Between a camera pod and its support sits a tilting bracket. The pod weighs 0.5 kg and has a flat face, 9 mm above the tilt axis, with M4 threads 38 mm apart along the pod. The support has a flat side face with an M5 clamp thread on the tilt axis, and a square shoulder 7.05 mm below it. Tilt is set by hand, must hold in 5 g knocks, and must end at 30 degrees either way so that the cable is not strained. It works in sea water. Each robot carries two: 40 a year.

One profile can do all the work: eye, stops and foot. I mill it from 8 mm thick 6061-T6, anodise and seal it, and paint only the foot and the body. The eye, its hole and the flanks are masked, and so are the support's side face and shoulder: a coat of paint is 0.05 mm or more, which would fill the gap between eye and shoulder, and under the clamp screw it would creep and let the joint go slack.

The eye has a 7 mm radius, just clear of the shoulder, and a 5.2 mm hole for the clamp screw. From the eye two straight flanks rise at 30 degrees. At the end of the swing a flank lies flat on the shoulder, so the stop is a face and not a corner, and it needs no extra pin.

A 5 g knock on the pod makes about 25 N x 40 mm = 1 N m. With some 4 kN under the clamp screw, friction at about 4 mm radius holds 4,000 x 0.15 x 4 = 2.4 N m. A harder blow makes the joint slip until a flank lands.

The foot is 48 mm long and 4 mm thick, with 4.5 mm holes for the two M4 screws. Radii of 2.1 mm join it to the body.

The model, in CadQuery:

```python
"""Pod lug. Its flanks meet the support's shoulder at each end of the swing. The tilt axis is Z, through the origin; Y points up to the pod."""

import math
import cadquery as cq

SIDES = (-1, 1)


def polar(centre, radius, angle):
    return centre[0] + radius * math.cos(math.radians(angle)), centre[1] + radius * math.sin(math.radians(angle))


CLEAR = {3: 3.4, 4: 4.5, 5: 5.5, 6: 6.6, 8: 9, 10: 11}
LUG_RISE = 9
LUG_T = 8
LUG_R = 7
LUG_FOOT = 4
LUG_SCREW = 19
POD_SWING = 30

eye = [polar((0, 0), LUG_R, -90 + s * POD_SWING) for s in SIDES]
flank = [polar(e, s * 11, s * POD_SWING) for e, s in zip(eye, SIDES)]
foot, end = LUG_RISE - LUG_FOOT, LUG_SCREW + 5

lug = (
    cq.Workplane("XY")
    .workplane(offset=-LUG_T / 2)
    .moveTo(*eye[0])
    .threePointArc((0, -LUG_R), eye[1])
    .polyline(
        [
            flank[1],
            (flank[1][0], foot),
            (end, foot),
            (end, LUG_RISE),
            (-end, LUG_RISE),
            (-end, foot),
            (flank[0][0], foot),
            flank[0],
        ],
        includeCurrent=True,
    )
    .close()
    .moveTo(0, 0)
    .circle(5.2 / 2)
    .extrude(LUG_T)
)
lug = (
    lug.edges("|Z")
    .filter(lambda e: abs(e.Center().y - foot) < 0.01 and abs(e.Center().x) < LUG_SCREW)
    .fillet(2.1)
)
lug = lug.cut(
    cq.Workplane("XZ", origin=(0, LUG_RISE, 0))
    .pushPoints([(s * LUG_SCREW, 0) for s in SIDES])
    .circle(CLEAR[4] / 2)
    .extrude(LUG_FOOT)
)

result = lug
```
